The lower body covers of a mobile robot rest on a sheet ledge, and this part holds that ledge up at eight points. The floor plate is 4.76 mm thick. The ledge's underside lies 149.5 mm above the plate's lower face. An M5 x 10 screw comes down through the ledge, which is 1.5 mm thick, and must be removable many times for service. People lean on the covers: allow 200 N sideways at the top. The yearly need is 800. It is used indoors and painted with the frame.

A round post does this with two cuts, a chamfer and a thread. I saw it from 16 mm bright S235 bar, 149.5 long, so that it passes through the floor plate and is plug-welded flush underneath. A square foot would end level with the plate's lower face and leave that weld no groove: ground flush, little of it would remain. So the foot has a chamfer of 2 mm x 45°, which the weld fills.

The side load decides the diameter. The free height is 144.7 mm, so 200 N gives 29 N·m at the plate and 72 MPa in a 16 mm bar. A 12 mm bar would see 170 MPa, too near the 235 MPa yield for something that gets leaned on daily. The top moves about 0.3 mm.

The upper end is tapped M5, 12 deep, with the drill going 1.6 further for the tap's lead. The screw reaches 8.5 mm in, so it never bottoms, and 5.5 mm of wall stands round the thread.

The model, in CadQuery:

```python
"""Cover post. Its origin is the middle of its top, under the ledge; the floor plate's lower face lies at z = -149.5."""

from math import radians, tan
import cadquery as cq

SKIN = 1.52
PITCH = {3: 0.5, 4: 0.7, 5: 0.8, 6: 1, 8: 1.25, 10: 1.5, 12: 1.75}
LEDGE_Z = 181
FLOOR_Z = 30
COVER_POST_D = 16
COVER_POST_TAP = 12
WELD_GROOVE = 2  # the foot's chamfer, which the plug weld fills


def tapped(body, m, depth):
    """Blind threads: the tap drill goes two pitches deeper, and ends in its point."""
    core, bottom = (m - PITCH[m]) / 2, depth + 2 * PITCH[m]
    drill = (
        cq.Workplane("XZ")
        .polyline([(0, 0), (core, 0), (core, -bottom), (0, -bottom - core * tan(radians(31)))])
        .close()
        .revolve(360, (0, 0), (0, 1))
    )
    return body.faces(">Z").workplane().hole(m, depth).cut(drill)


post = (
    cq.Workplane("XY")
    .circle(COVER_POST_D / 2)
    .extrude(-(LEDGE_Z - SKIN - FLOOR_Z))
    .faces("<Z")
    .edges()
    .chamfer(WELD_GROOVE)
)
post = tapped(post, 5, COVER_POST_TAP)

result = post
```
